A drone's GPS aerial needs a cover that radio signals pass through. The cover also has to clamp the circuit board beneath it.

All heights are from the board's top face, on the centre of the disc. The board is 48 mm across. A ceramic aerial, 25 x 25 mm with rounded corners and 4 mm high, sits in its middle. Holes of 2.4 mm pass through board and base at radius 20.5, at −79°, 41° and 161°. They are open from below, with a seat for a head at −3.7 mm.

The base's rim is 31 mm in radius and lies at +0.8 mm. Inside it a lip of 28.9 mm radius rises to +2 mm.

Nothing should show on top. Dry outdoor use, and light knocks in handling. We build 6,000 a year.

Radio must pass, so the lid is plastic: a PC-ABS dome of 1.6 mm wall, which thins to about 1.4 mm at the shoulder, moulded with a straight draw. It rises 9 mm above the base's rim. That leaves 4.2 mm of air over the middle of the aerial and about 3 mm over its corners.

Three bosses hang from the roof and reach past the rim to the board's top face. Tapping screws of 2.2 x 9.5 mm come up from the seats at −3.7 mm, so 5.8 mm of each enters its boss. The same screws therefore clamp lid, board and base, and none shows from above. The pilot holes stop with more than 1 mm of skin under the dome's surface.

The inner wall passes outside the base's lip with about 0.2 mm of play, which centres the lid.

The part in FreeCAD (millimetres):

```python
"""GPS lid. Its three bosses stand on the board; the same screws draw lid, board and base together.
z = 174.7 is the board's top face, from which the brief measures."""

import math
import FreeCAD as App
import Part
from FreeCAD import Vector

DRAFT, FINE_DRAFT = 1, 0.6
LEAN = math.tan(math.radians(2))  # an arch leans in by 1.5 times this at its feet
PILOT = 1.75
BOSS_D = 4.6
LONG_SCREW = 9.5
GPS_R = 31
GPS_SEAM = 175.5
GPS_UP = 9
GPS_WALL = 1.6
GPS_FULL = 2.2
GPS_SCREW_R, GPS_SCREW_START, GPS_SEAT = 20.5, -79, 171
GPS_BOARD_Z = 173.5
GPS_BOARD_T = 1.2


def tan(degrees):
    return math.tan(math.radians(degrees))


def polar(r, degrees):
    return r * math.cos(math.radians(degrees)), r * math.sin(math.radians(degrees))


def post(at, d, z0, z1, draft=0):
    """An upright round of diameter d at z0, which widens toward z1 by its draft."""
    x, y = at
    base, h = Vector(x, y, z0), z1 - z0
    return Part.makeCone(d / 2, d / 2 + h * tan(draft), h, base) if draft else Part.makeCylinder(d / 2, h, base)


def pilot(at, mouth, end):
    """The drafted hole in which a tapping screw cuts its thread."""
    return post(at, PILOT + 0.05, mouth, end, -FINE_DRAFT)


def oval_radius(half, length, fullness, angle):
    return (abs(math.sin(angle) / half) ** fullness + abs(math.cos(angle) / length) ** fullness) ** (-1 / fullness)


def arch(half, height, fullness, count=12):
    """Points (across, up) over an arch that leans in from its feet."""
    angles = [math.pi * (k / count - 0.5) for k in range(count + 1)]
    unit = [(r * math.sin(a), r * math.cos(a)) for a in angles for r in [oval_radius(1, 1, fullness, a)]]
    return [(u * (half - 1.5 * LEAN * abs(height) * v), height * v) for u, v in unit]


def gps_screws():
    return [polar(GPS_SCREW_R, GPS_SCREW_START + 120 * k) for k in range(3)]


def lens(height, wall=0):
    """One half of the disc, from the seam; with a wall, the room in it."""
    r = GPS_R - wall
    points = [Vector(u, 0, GPS_SEAM + v) for u, v in arch(r, height - wall, GPS_FULL, 16)[8:]]
    bulge = Part.BSplineCurve()
    bulge.interpolate(Points=points, InitialTangent=Vector(1, 0, 0), FinalTangent=Vector(0.06, 0, -1))
    if wall:
        corners = [Vector(r + 0.12, 0, GPS_SEAM - 2), Vector(0, 0, GPS_SEAM - 2)]
    else:
        corners = [Vector(0, 0, GPS_SEAM)]
    rest = Part.makePolygon([points[-1], *corners, points[0]])
    profile = Part.Face(Part.Wire([bulge.toShape(), *rest.Edges]))
    turned = profile.revolve(Vector(0, 0, 0), Vector(0, 0, 1), 360)
    solid = Part.makeSolid(turned.Shells[0])  # faces outward
    return solid.rotated(Vector(0, 0, 0), Vector(0, 0, 1), 10)


top = GPS_BOARD_Z + GPS_BOARD_T
room = lens(GPS_UP, GPS_WALL)
room = room.cut([post(at, BOSS_D - 0.2, top, GPS_SEAM + GPS_UP, DRAFT) for at in gps_screws()])

lid = lens(GPS_UP).fuse(post((0, 0), 2 * GPS_SCREW_R + BOSS_D + 1, top - 0.5, GPS_SEAM + 1))
lid = lid.cut(room)
lid = lid.cut([pilot(at, top - 1, GPS_SEAT + LONG_SCREW + 0.6) for at in gps_screws()])

result = lid.removeSplitter()
Part.show(result)
```
